An obstacle sensor on a drone's back needs its upper cover. Zero is the sensor's vertical axis at the joint with the lower half, whose outline is 28.4 mm wide and 27.6 mm long, with corners at (14.2, 2.6), (11.5, 5) and (9.2, 13.8) in each quarter. Four infrared emitters, 3 mm across with 3.8 mm flanges, look out horizontally at the joint's height, one to each side. On the axis stands a receiver with a 5 mm dome; its 5.8 mm flange ends 1.7 mm above the joint and its tip 9.3 mm above. The dome must see all round. A circuit board has its upper face 2.1 mm below the joint. Board and lower half have 1.6 mm holes at x = ±4.6, y = 3.8. Thread-forming screws, 1.4 x 6 mm, enter them from below; their heads bear 4.3 mm below the joint. The mould opens vertically, without side cores. Outdoors, dry; 50,000 a year.

The cover must leave the dome free and let four beams out sideways from a mould that opens only vertically. I make it a shallow ABS cap with 1 mm side walls.

The main roof lies 3.9 mm above the joint and its left and right ends 3.5 mm, which leaves 2.5 mm inside for the receiver's flange. A raised panel brings the highest point to 4.4 mm, so nearly 5 mm of the dome still shows above it. The roof is flat underneath, so it is 1 mm thick at its left and right ends, 1.4 mm round the panel and 1.9 mm at it. The dome's hole is 5.15 mm, smaller than the flange, so the receiver cannot come out upward.

Each emitter's opening is centred on the joint, and this cap has its upper half. It therefore runs out at the edge and needs no side core. It is 3.2 mm across and flares to 5.2 mm at the outside, so the wall does not clip the beam.

Two 3.2 mm bosses reach down past the joint to the board's upper face. Screws through the lower half and board bite into their 1.1 mm pilots and clamp all three together.

CAD program (CadQuery, mm):

```python
"""Turret top: the sensor's upper cover. Its joint with the lower half lies at z = 62.7."""

import math
import cadquery as cq

RIB = 1.0
ROUND = 0.5
BOSS = 3.2
PILOT = 1.1
TURRET_LOW = 58.4
TURRET_SEAM = 62.7
TURRET_TOP = 66.2
TURRET_QUARTER = [(14.2, 2.6, 1.2), (11.5, 5, 0.6), (9.2, 13.8, 2)]
PANEL_W = 10.4
PANEL_L = 20.6
TURRET_SCREWS = [(4.6, 3.8), (-4.6, 3.8)]
TURRET_BOARD_Z = 59.8
THIN_BOARD = 0.8


def slope(degrees):
    return math.tan(math.radians(degrees))


def outline(corners, z, inset=0.0):
    """A closed wire at height z through counterclockwise corners (x, y, radius), moved inward by inset."""
    points, bends, edges = [cq.Vector(x, y, z) for x, y, r in corners], [], []
    for k, point in enumerate(points):
        a = (point - points[k - 1]).normalized()
        b = (points[(k + 1) % len(points)] - point).normalized()
        turn = a.cross(b).z
        point = point + cq.Vector(-a.y - b.y, a.x + b.x, 0) * (inset / (1 + a.dot(b)))
        radius = max(corners[k][2] - math.copysign(1, turn) * inset, 0.15)
        cut = radius * abs(turn) / (1 + a.dot(b))
        centre = point - a * cut + cq.Vector(-a.y, a.x, 0) * math.copysign(radius, turn)
        bends.append((point - a * cut, centre + (point - centre).normalized() * radius, point + b * cut))
    for bend, following in zip(bends, bends[1:] + bends[:1]):
        edges.append(cq.Edge.makeThreePointArc(*bend))
        edges.append(cq.Edge.makeLine(bend[-1], following[0]))
    return cq.Wire.assembleEdges(edges)


def centred(w, length, r):
    return [(-w / 2, -length / 2, r), (w / 2, -length / 2, r), (w / 2, length / 2, r), (-w / 2, length / 2, r)]


def both_sides(half):
    """An outline from its half on +x."""
    return half + [(-x, y, r) for x, y, r in half[::-1]]


def stack(corners, levels):
    """One outline at several levels (height, inset), joined by straight walls."""
    return cq.Workplane(obj=cq.Solid.makeLoft([outline(corners, z, inset) for z, inset in levels], True))


def prism(corners, z0, z1, draft, inset=0.0):
    """The outline holds at z0 and leans in toward z1."""
    return stack(corners, [(z0, inset), (z1, inset + slope(draft) * (z1 - z0))])


def blunter(corners, radius):
    """The same outline, with no corner tighter than radius."""
    return [(x, y, max(r, radius)) for x, y, r in corners]


TURRET = both_sides([(x, -y, r) for x, y, r in TURRET_QUARTER[::-1]] + TURRET_QUARTER)
TURRET_CROWN = both_sides([(8.1, -12.5, 1.2), (10.2, -4.5, 2), (10.2, 4.5, 2), (8.1, 12.5, 1.2)])
EMITTERS = [(0, TURRET_QUARTER[0][0]), (90, TURRET_QUARTER[2][1]), (180, TURRET_QUARTER[0][0]), (270, TURRET_QUARTER[2][1])]  # direction, distance to the wall
EMITTER_D = 3
DOME_D = 5
DOME_TOP = 72


def turret_skin(inset):
    levels = [
        (TURRET_SEAM - inset, inset - 0.04 * inset),
        (TURRET_TOP - (1.1 + 0.4 * inset), inset + 0.14),
        (TURRET_TOP - inset, 1.1 + 0.45 * inset),
    ]
    if not inset:
        return stack(TURRET, levels)
    # round the level edges above the seam
    return (
        stack(blunter(TURRET, 2.3), levels)
        .edges()
        .filter(lambda e: e.startPoint().z > TURRET_SEAM and abs(e.startPoint().z - e.endPoint().z) < 0.01)
        .fillet(ROUND)
    )


def turret_eye(angle, far):
    """A countersunk opening for an emitter, on the seam."""
    r = EMITTER_D / 2 + 0.1
    return (
        cq.Workplane("XZ", origin=(0, 0, TURRET_SEAM))
        .polyline([(far - 1.6, 0), (far - 1.6, r), (far - 0.6, r), (far, r + 1), (far + 0.5, r + 1), (far + 0.5, 0)])
        .close()
        .revolve(360, (0, 0, 0), (1, 0, 0))
        .rotate((0, 0, 0), (0, 0, 1), angle)
    )


top = (
    turret_skin(0)
    .union(prism(TURRET_CROWN, TURRET_TOP - 0.5, TURRET_TOP + 0.4, 3))
    .union(prism(centred(PANEL_W, PANEL_L, 0.8), TURRET_TOP, TURRET_TOP + 0.9, 20, -0.3))
    .cut(turret_skin(RIB))
)
for angle, far in EMITTERS:
    top = top.cut(turret_eye(angle, far))

boss_z = TURRET_BOARD_Z + THIN_BOARD
boss_h = TURRET_TOP - 0.5 - boss_z
for x, y in TURRET_SCREWS:
    boss = cq.Solid.makeCone(BOSS / 2, BOSS / 2 + slope(0.6) * boss_h, boss_h, cq.Vector(x, y, boss_z))
    top = top.union(cq.Workplane(obj=boss))

dome = cq.Workplane("XY", origin=(0, 0, TURRET_TOP - 2)).circle((DOME_D + 0.15) / 2).extrude(DOME_TOP - (TURRET_TOP - 2))
pilots = (
    cq.Workplane("XY", origin=(0, 0, TURRET_LOW))
    .pushPoints(TURRET_SCREWS)
    .circle(PILOT / 2)
    .extrude(TURRET_TOP - RIB - TURRET_LOW)
)

result = top.cut(dome).cut(pilots)
```
